Design the padding of a salon chair whose seat and back are one piece. Datum: the lifting post's axis and the top of the seat plate; forward and up are positive.

The welded frame stays inside. Its side rails, 20 mm square and 165 mm either side of the middle, run through 310/56, 180/73, −254/−2, −252/326 and −332/483 mm, with 140 mm radii. Sheet-steel pans lie on the seat rails and behind the back rails. Round 20 mm posts leave the sides at 162/90 and −233/309. Four more, 60 mm before and behind the axis and 70 mm either side of the middle, end at datum height on the seat plate, which is 150 × 170 mm and clamps the cover from below. Cross rails, also 20 mm square, join the side rails at 295/58, 141/66, 60/52 and −60/32.

The arms leave 506 mm between them. A 1 mm sewn cloth cover goes over the padding, with seams along the sides, and must lie neatly in the bend. Sitters press with up to 2,000 N and should not feel the steel. 2,000 a year.

Polyurethane poured round the frame in a shut mould fills every space between rails and pans and grips them without glue. Cut slabs would have to be fitted round each post.

The pad is 500 mm wide. With the cover on, that leaves 2 mm to each arm. Over most of the seat pan there are 40 to 50 mm of foam, to keep the sitter off the steel. The seat is hollowed by about 7 mm in the middle and the back by up to 24 mm, to hold the body.

The front of the back swells by 30 mm at the height of the arms' rear posts and runs out smoothly above and below. An even back would leave only 8 to 14 mm of foam in front of most of their length, and a sitter who leans back would feel them. The swelling makes that about 40 mm, as over the seat pan; it thins only where the pad's sides round off. The cover's designer is asked to cut the front panel to this fuller shape.

Cloth that runs round the inside of the bend would wrinkle. Three raised pleats there, between four lines, give it a set place to fold. Grooves of 3 mm radius along the sides of the back and at the ends of the pleats let the seams sink in.

Underneath, a flat of 146 × 166 mm meets the seat plate, just inside its edge, so the plate can trap the cover. Its sides flare outward at 50°, which lets the pad leave the mould.

The part in CadQuery (millimetres):

```python
"""Foam. Heights are from the floor: the top of the seat plate, the brief's datum, lies at z = 462."""

from math import atan2, cos, radians, sin, sqrt, tan
import cadquery as cq

SIDES = (1, -1)
PLATE_Z, PLATE_T, PLATE_L, PLATE_W, PLATE_R, PLATE_HOLES = 454, 8, 150, 170, 15, (120, 140)
LAND_MARGIN, LAND_H, LAND_SLOPE = 2, 45, 50  # flat under the foam for the plate
RAIL, RAIL_WALL, RAIL_Y, RAIL_R = 20, 2, 165, 140
RAIL_PATH = [(310, 518), (180, 535), (-254, 460), (-252, 788), (-332, 945)]
CROSS_AT, PAN_T, SEAT_PAN, BACK_PAN, NOTCH_AT, NOTCH_W, NOTCH_IN = (15, 170), 1, (5, 545), (650, 975), 144, 32, 12
INSERT_D = 20
ARM_Y = 265
ARM_REAR = (-233, 771)
ARM_RISE = 22
ARM_STRAIGHTS, ARM_BENDS = (123, 120), ((315, 55), (103, 80))  # from the rear eye; radius and angle
EYE_FLAT = 9
BACK_ROWS = [(-332, 959, 31, 23, 17, 21, 19), (-306, 915, 28, 39, 30, 24, 16), (-273, 850, 24, 55, 38, 24, 14),
             (-244, 775, 14, 69, 45, 22, 12), (-234, 700, 3, 50, 45, 18, 8), (-231, 640, 3, 33, 47, 14, 5)]  # fullest at 775, before the arms' rear posts
PLEAT_ROWS = [(-226, 587, 20, 29, 46, 9, 2), (-207, 547, 42, 41, 45, 8, 0), (-178, 524, 56, 45, 47, 8, 0), (-138, 514, 68, 44, 49, 8, 0)]
SEAT_ROWS = [(-70, 516, 95, 42, 44, 7, 0), (10, 526, 99, 38, 44, 7, 0), (90, 540, 100, 38, 45, 7, 0),
             (165, 551, 94, 40, 44, 7, 0), (245, 549, 82, 34, 41, 5, 0), (313, 529, 68, 23, 28, -3, 0)]
PAD_HALF, PAD_RIDGE, PAD_SQUARE, PAD_STEPS, PLEAT_RISE, TOP_CROWN, TOP_DIP, NOSE_CROWN = 250, 4, 8, 8, 4, 84, 68, 20
SKIN = 1
SEAM_R = 2
SEAM_DEPTH = 1.5
LAND_Z = PLATE_Z + PLATE_T
ARM_INSERT_L = ARM_Y - EYE_FLAT - RAIL_Y + RAIL / 2
CROSS_L = 2 * RAIL_Y - RAIL
SEAT_SLOPE = atan2(RAIL_PATH[1][1] - RAIL_PATH[2][1], RAIL_PATH[1][0] - RAIL_PATH[2][0])
BEARERS = [(x, RAIL_PATH[1][1] + (x - RAIL_PATH[1][0]) * tan(SEAT_SLOPE)) for x in (PLATE_HOLES[0] / 2, -PLATE_HOLES[0] / 2)]  # the cross rails over the plate


def rail_line():
    """The middle of a side rail, its corners rounded."""
    points = [cq.Vector(x, z) for x, z in RAIL_PATH]
    line = cq.Workplane("XZ").moveTo(*RAIL_PATH[0])
    for before, corner, after in zip(points, points[1:], points[2:]):
        back, on = (before - corner).normalized(), (after - corner).normalized()
        reach = RAIL_R / tan(back.getAngle(on) / 2)
        start, end = corner + back * reach, corner + on * reach
        line = line.lineTo(start.x, start.y).tangentArcPoint((end.x, end.y), relative=False)
    return line.lineTo(*RAIL_PATH[-1]).wire().val()


RAIL_LINE = rail_line()


def pan_line(span, side):
    """The middle of a sheet that lies on the rails' upper or lower side."""
    def out(edge, t):
        along = edge.tangentAt(t)
        return edge.positionAt(t) + cq.Vector(along.z, 0, -along.x) * (side * (RAIL + PAN_T) / 2)

    edges, done = [], 0
    for edge in RAIL_LINE:
        length = edge.Length()
        a, b = [min(max(d - done, 0), length) / length for d in span]
        if a < b:
            if edge.geomType() == "LINE":
                edges.append(cq.Edge.makeLine(out(edge, a), out(edge, b)))
            else:
                edges.append(cq.Edge.makeThreePointArc(out(edge, a), out(edge, (a + b) / 2), out(edge, b)))
        done += length
    return cq.Wire.assembleEdges(edges)


SEAT_PAN_LINE, BACK_PAN_LINE = pan_line(SEAT_PAN, 1), pan_line(BACK_PAN, -1)


def bar(line, width, thickness):
    """A rectangular section swept along a line of the side view."""
    start = cq.Plane(line.positionAt(0), xDir=(0, 1, 0), normal=line.tangentAt(0))
    return cq.Workplane(start).rect(width, thickness).sweep(line)


def on_line(line, distance):
    """A place between the side rails: x along them, z across."""
    u = distance / line.Length()
    return cq.Plane(line.positionAt(u), xDir=line.tangentAt(u), normal=(0, 1, 0))


def make_seat_pan():
    pan = bar(SEAT_PAN_LINE, 2 * RAIL_Y, PAN_T)
    notch = cq.Workplane(on_line(SEAT_PAN_LINE, NOTCH_AT)).box(NOTCH_W, RAIL, 2 * NOTCH_IN)
    for s in SIDES:  # notches round the arms' front posts
        pan = pan.cut(notch.translate((0, s * RAIL_Y, 0)))
    return pan


def arm_front():
    """The arm's front eye in the side view."""
    heading = radians(ARM_RISE)
    x = ARM_REAR[0] + ARM_STRAIGHTS[0] * cos(heading)
    z = ARM_REAR[1] + ARM_STRAIGHTS[0] * sin(heading)
    for radius, angle in ARM_BENDS:
        turned = heading - radians(angle)
        x += radius * (sin(heading) - sin(turned))
        z += radius * (cos(turned) - cos(heading))
        heading = turned
    return x + ARM_STRAIGHTS[1] * cos(heading), z + ARM_STRAIGHTS[1] * sin(heading)


def make_arm_posts():
    eyes = [ARM_REAR, arm_front()]
    posts = cq.Workplane("XZ", origin=(0, ARM_Y - EYE_FLAT, 0)).pushPoints(eyes).circle(INSERT_D / 2).extrude(ARM_INSERT_L)
    welds = cq.Workplane("XZ", origin=(0, RAIL_Y + RAIL / 2, 0)).pushPoints(eyes).circle(INSERT_D / 2 + RAIL_WALL).extrude(RAIL)
    return posts.union(welds).mirror("XZ", union=True)  # with its welds


def frame_form():
    """The room that the welded frame takes in the foam, its open ends taped over for the pour."""
    form = make_seat_pan()
    rail = bar(RAIL_LINE, RAIL, RAIL)
    for s in SIDES:
        form = form.union(rail.translate((0, s * RAIL_Y, 0)))
    form = form.union(bar(BACK_PAN_LINE, 2 * RAIL_Y, PAN_T))
    for distance in CROSS_AT:
        form = form.union(cq.Workplane(on_line(RAIL_LINE, distance)).box(RAIL, RAIL, CROSS_L))
    for x, z in BEARERS:
        place = cq.Plane((x, 0, z), xDir=(cos(SEAT_SLOPE), 0, sin(SEAT_SLOPE)), normal=(0, 1, 0))
        posts = (
            cq.Workplane("XY", origin=(x, 0, LAND_Z))
            .pushPoints([(0, s * PLATE_HOLES[1] / 2) for s in SIDES])
            .circle(INSERT_D / 2)
            .extrude(z - LAND_Z)
            .cut(cq.Workplane(place).box(4 * RAIL, RAIL, CROSS_L))  # far ends cut to the slope of the rail
        )
        form = form.union(cq.Workplane(place).box(RAIL, RAIL, CROSS_L)).union(posts)
    return form.union(make_arm_posts())


def fullness(across):
    return sqrt(1 - sin(radians(across)) ** PAD_SQUARE)


def pad_spot(across, row, side, skin=0):
    """A point on the pad's front or rear; across runs from -90 at one side seam to 90 at the other."""
    x, z, angle, front, rear, dip, bulge = row
    y, middle = (PAD_HALF + skin) * sin(radians(across)), cos(radians(across)) ** 2
    thick = front - dip * middle ** 2 if side > 0 else rear + bulge * middle ** 2
    crown = {BACK_ROWS[0]: TOP_CROWN - TOP_DIP * middle, SEAT_ROWS[-1]: -NOSE_CROWN}.get(row, 0) * middle
    out = side * (PAD_RIDGE + (thick - PAD_RIDGE + skin) * fullness(across))
    c, s = cos(radians(angle)), sin(radians(angle))
    return cq.Vector(x + out * c - crown * s, y, z + out * s + crown * c)


ACROSS_PAD = [90 * k / PAD_STEPS for k in range(-PAD_STEPS, PAD_STEPS + 1)]


def pad_section(across):
    """The pad's outline from the side."""
    def through(rows, side):
        return cq.Edge.makeSpline([pad_spot(across, row, side) for row in rows], parameters=list(range(len(rows))))

    def end(a, b):
        start, stop = a.endPoint(), b.startPoint()
        reach = (start - stop).Length * 2 / 3
        return cq.Edge.makeBezier([start, start + a.tangentAt(1) * reach, stop - b.tangentAt(0) * reach, stop])

    def pleat(a, b):
        along = (b - a).normalized()
        out = cq.Vector(-along.z, 0, along.x) * (1 + (PLEAT_RISE - 1) * fullness(across))
        return cq.Edge.makeBezier([a, (a + b) * 0.5 + out * 2, b])

    back, seat = through(BACK_ROWS + PLEAT_ROWS[:1], 1), through(PLEAT_ROWS[-1:] + SEAT_ROWS, 1)
    rear = through((BACK_ROWS + PLEAT_ROWS + SEAT_ROWS)[::-1], -1)
    pleats = [pleat(pad_spot(across, a, 1), pad_spot(across, b, 1)) for a, b in zip(PLEAT_ROWS, PLEAT_ROWS[1:])]
    return cq.Wire.assembleEdges([back, *pleats, seat, end(seat, rear), rear, end(rear, back)])


STITCHES = [[cq.Vector(x, s * (PAD_HALF + SKIN + SEAM_R - SEAM_DEPTH), z) for x, z, *_ in BACK_ROWS + PLEAT_ROWS[:2]] for s in SIDES]
STITCHES += [[pad_spot(s * across, row, 1, SKIN + SEAM_R - SEAM_DEPTH) for across in range(45, 90, 7)] for row in PLEAT_ROWS for s in SIDES]


def make_pad():
    """The upholstered shell as a solid."""
    outline = (
        cq.Sketch()
        .rect(PLATE_L - 2 * LAND_MARGIN, PLATE_W - 2 * LAND_MARGIN)
        .vertices()
        .fillet(PLATE_R - LAND_MARGIN)
    )
    land = cq.Workplane("XY", origin=(0, 0, LAND_Z)).placeSketch(outline).extrude(LAND_H, taper=-LAND_SLOPE)
    pad = cq.Workplane(obj=cq.Solid.makeLoft([pad_section(across) for across in ACROSS_PAD])).union(land)
    for points in STITCHES:
        seam = cq.Edge.makeSpline(points, parameters=list(range(len(points))))
        start = cq.Plane(seam.startPoint(), normal=seam.tangentAt(0))
        pad = pad.cut(cq.Workplane(start).circle(SEAM_R + SKIN).sweep(seam))
    return pad


result = make_pad().cut(frame_form())
```
